We glue a plywood motor pad onto a spruce stick, and the pad slides about while the glue is wet. Design the pin that keeps it in place. Two go under each pad, 400 a year in all.

Datum: the glued face. Above it, the pad is 3 mm thick with a 4 mm through-hole. Below it, the stick has a 4 mm blind hole, 8.5 mm deep to the shoulder, with a 118 degree drill point beyond. The pin goes into the stick first, and the pad is then lowered over it by hand.

The glued face carries the motor's load, so the pin only locates. It must never stand above the pad, where a motor mount is bolted flat, and it must not hold the glued faces apart. Allow for a hole drilled slightly shallow.

The pin needs one firm stop and one free end. The stop is the bottom of the blind hole, and the free end lies inside the pad.

At 11 mm long, with 0.3 mm chamfers, its 3.3 mm end face sinks (4 - 3.3) / 2 x 0.6 = 0.2 mm into the drill's point. That puts 8.7 mm in the stick and 2.3 mm in the pad, and leaves 0.7 mm to the motor's face. A shallow hole or a long pin uses up that margin before anything stands proud.

The diameter is 3.9 mm, which gives 0.1 mm of play for glue and for pushing in by hand. I turn it from beech rod, which glues like the wood around it. Both ends have the same chamfer, so it can go in either way round and also leads the pad on.

CAD program (OpenSCAD, mm):

```openscad
// Pad dowel. z = 0 is its end in the stick, so the glued face is at z = 8.7.

$fn = 96;

lead_in = 0.3;  // chamfer on both ends
dowel_hole = 4;  // pairs of dowels locate the glued faces, which carry the load
glue_play = 0.1;
dowel_d = dowel_hole - glue_play;
pad_dowel_l = 11;

module dowel(d, length) {
    r = d / 2;
    rotate_extrude()
        polygon([
            [0, 0],
            [r - lead_in, 0],
            [r, lead_in],
            [r, length - lead_in],
            [r - lead_in, length],
            [0, length]
        ]);
}

dowel(dowel_d, pad_dowel_l);
```
